To keep the first stretch of a pool robot's supply cord standing up from its deck, a small float sits on the cord just above the robot. Two identical halves of a shell make it, and this is one of them; that makes 40,000 a year.

The cord is 9 mm thick. Its lower end is already plugged in and clamped when the float goes on, and its other end is still free. Inside lies a closed-cell foam tube, 38 mm outside, 10 mm bore and 67 mm long, which gives about 0.7 N of lift. The float must not slide along the cord or rattle. It knocks against the robot's handle and lid, and spends its life in pool water and sun. It should close by hand without tools.

A hole tight enough to grip the rubber cord is hard to slide along it, so the shell closes round it from the side. I make the half match itself: one edge carries four hooks and the other four eyes, so a second one turned about the cord snaps into it. One mould then makes the whole shell.

Polypropylene is light enough to float by itself, and its hooks bend without breaking. It must be a UV-stabilised grade, because plain polypropylene soon turns brittle in the sun. Each hook catches by about 0.45 mm behind its eye. A straight stem would have 0.5 mm of room on the inner side, so if one half slid that far sideways over the other, all eight hooks would let go at once, and only the soft cord and foam would resist it. Each stem is therefore thickened inward by 0.4 mm at the seam, tapering to nothing 2 mm further down; that leaves 0.1 mm of slide, and the rest of the stem stays slim enough to bend.

The shell is 108 mm long and 52 mm across at its belly, with 2 mm walls and a smooth taper to both ends, so that it slides off handle and lid.

The lower end closes to 8.4 mm and pinches the 9 mm cord, which stops it from sliding. The upper end is 9.2 mm and leaves the cord free. Two ribs inside squeeze the foam's ends and keep it from rattling.

The model, in build123d:

```python
"""Float half. Two of these close round the cord: hooks on one edge snap through the eyes on the other.
The cord lies along y, with the float's lower end toward -y; the halves meet at z = 0."""

import math
from build123d import *

FINE = 0.6
CORD_D = 9
FLOAT_HALF = 54
FLOAT_R = 26
FLOAT_LUGS = (-43, -16, 16, 43)


def tan(degrees):
    return math.tan(math.radians(degrees))


def box(x0, x1, y0, y1, r=0):
    return [(x0, y0, r), (x1, y0, r), (x1, y1, r), (x0, y1, r)]


def centred(half, y0, y1, r=0, back=None):
    back = r if back is None else back
    return [(-half, y0, r), (half, y0, r), (half, y1, back), (-half, y1, back)]


def bends(corners):
    """Each corner's point, the directions into and out of it, and its radius."""
    points = [Vector(*c[:2]) for c in corners]
    for k, (p, c) in enumerate(zip(points, corners)):
        yield p, (p - points[k - 1]).normalized(), (points[(k + 1) % len(points)] - p).normalized(), c[2] if len(c) > 2 else 0


def inset(corners, by):
    way = math.copysign(1, sum(a[0] * b[1] - a[1] * b[0] for a, b in zip(corners, corners[1:] + corners[:1])))
    moved = []
    for p, a, b, r in bends(corners):
        q = p + Vector(-a.Y - b.Y, a.X + b.X) * (way * by / (1 + a.dot(b)))
        moved.append((q.X, q.Y, r and max(r - by * math.copysign(1, way * a.cross(b).Z), 0.3)))
    return moved


def runs(corners, z=0):
    """The outline's lines (start, end) and arcs (start, middle, end) at height z."""
    turns, lift = [], Vector(0, 0, z)
    for p, a, b, r in bends(corners):
        half = math.acos(max(-1, min(1, a.dot(b)))) / 2
        reach = r * math.tan(half)
        points = [p - a * reach, p + (b - a).normalized() * (r / math.cos(half) - r), p + b * reach] if r else [p]
        turns.append([q + lift for q in points])
    found = []
    for here, there in zip(turns, turns[1:] + turns[:1]):
        found += [here] * (len(here) == 3) + [[here[-1], there[0]]] * ((here[-1] - there[0]).length > 1e-6)
    return found


def edge(run):
    return Edge.make_line(*run) if len(run) == 2 else Edge.make_three_point_arc(*run)


def face(corners, z=0):
    return Face(Wire([edge(run) for run in runs(corners, z)]))


def wall_between(a, b):
    """The face between two lines or two arcs: a plane, cylinder or cone where it can be."""
    if len(a) == 2 and (a[1] - a[0]).normalized().cross((b[1] - b[0]).normalized()).length < 1e-9:
        return Face(Wire.make_polygon([a[0], a[1], b[1], b[0]]))
    if len(a) == 3:
        low, high = edge(a), edge(b)
        shift, coaxial = high.arc_center - low.arc_center, all(((p - low.arc_center) / low.radius - (q - high.arc_center) / high.radius).length < 1e-7 for p, q in zip(a, b))
        if coaxial and math.hypot(shift.X, shift.Y) < 1e-6:
            return Face.revolve(Edge.make_line(a[0], b[0]), math.degrees(low.length / low.radius), Axis(low.arc_center, (a[1] - a[0]).cross(a[2] - a[1])))
    return Face.make_surface_from_curves(edge(a), edge(b))


def Lofted(*sections, on=Plane.XY, mode=Mode.ADD):
    """Straight walls through sections (outline, height)."""
    rings = [runs(*section) for section in sections]
    walls = [wall_between(a, b) for low, high in zip(rings, rings[1:]) for a, b in zip(low, high, strict=True)]
    solid = Solid(Shell([face(*sections[0]), *walls, face(*sections[-1])]))
    return BasePartObject(solid.transform_shape(on.reverse_transform), mode=mode)


def Drafted(corners, z0, z1, draft=1, on=Plane.XY, mode=Mode.ADD):
    """An outline at z0, extruded to z1 with draft; it narrows toward z1."""
    return Lofted((corners, z0), (inset(corners, abs(z1 - z0) * tan(draft)), z1), on=on, mode=mode)


def Slab(corners, z0, z1, on=Plane.XY, mode=Mode.ADD):
    """An outline extruded straight from z0 to z1."""
    return BasePartObject(Solid.extrude(face(corners, z0), (0, 0, z1 - z0)).transform_shape(on.reverse_transform), mode=mode)


def Turned(profile, at=(0, 0), on=Plane.XY, mode=Mode.ADD):
    """A profile (radius, height) revolved about z, at one or several places."""
    solid = Solid.revolve(face(profile).rotate(Axis.X, 90), 360, Axis.Z)
    places = at if isinstance(at, list) else [at]
    return BasePartObject(Compound([solid.moved(on.location * Pos(*place)) for place in places]), mode=mode)


def Peg(d, z0, z1, at=(0, 0), draft=0, on=Plane.XY, mode=Mode.ADD):
    """A boss, pin or hole of diameter d at z0, which narrows toward z1 by its draft."""
    return Turned([(0, z0), (d / 2, z0), (d / 2 - abs(z1 - z0) * tan(draft), z1), (0, z1)], at, on, mode)


CUT, KEEP, ASIDE = Mode.SUBTRACT, Mode.INTERSECT, Mode.PRIVATE


def float_form(wall=0):
    with BuildPart(mode=ASIDE) as form:
        with BuildSketch():
            with BuildLine():
                end, r = FLOAT_HALF - wall, FLOAT_R - wall
                Spline((11 - wall / 2, -end), (21.5 - wall, -32), (r, 0), (21.5 - wall, 32), (11 - wall / 2, end))
                Polyline((11 - wall / 2, end), (0, end), (0, -end), (11 - wall / 2, -end))
            make_face()
        revolve(axis=Axis.Y, revolution_arc=-180)
        Drafted(centred(40, 0.05 - end, end - 0.05), -1, 40, mode=KEEP)
    return form.part


FLOAT_EYE, FLOAT_HOOK, FLOAT_CORE = 5, 2.4, (38, 67)  # depth of an eye; a hook's outer face; the foam inside


def float_lugs():
    return [(18.5 if abs(y) > 30 else 25, y) for y in FLOAT_LUGS]


x, z = FLOAT_HOOK, -FLOAT_EYE - 0.1
# A hook's root fills the mouth of its eye, so that the halves can't slide sideways until the barbs let go
hook = [(x - 1.8, 0.5), (x - 0.1, 0.5), (x, z), (x + 0.5, z), (x + 0.5, z - 0.3), (x - 0.4, z - 2.4), (x - 1.1, z - 2.4), (x - 1.24, -2)]
eyes = [(-a, y) for a, y in float_lugs()]
with BuildPart() as half:
    add(float_form())
    with Locations(*float_lugs()):
        Drafted(box(-4, x - 0.09, -3.5, 3.5, 1), 0, 3)
        Slab(hook, -2, 2, Plane.XZ)
    with Locations(*eyes):
        Drafted(box(-x - 1.9, 4, -4, 4, 1.5), 0, FLOAT_EYE)
        Drafted(box(-x - 0.1, 1.8 - x, -2.25, 2.25), 0, FLOAT_EYE, FINE, mode=CUT)
    add(float_form(2), mode=CUT)
    end = FLOAT_CORE[1] / 2 - 0.5  # ribs that squeeze the ends of the foam core
    add([Drafted(box(-FLOAT_R, FLOAT_R, s * end, s * (end + 1.6)), FLOAT_R, 7, FINE, mode=ASIDE) & float_form(1) for s in (-1, 1)])
    Peg(CORD_D - 0.6, 0, 60, on=Plane.XZ, mode=CUT)  # the lower end pinches the cord
    Peg(CORD_D + 0.2, -60, 0, on=Plane.XZ, mode=CUT)

result = half.part
```
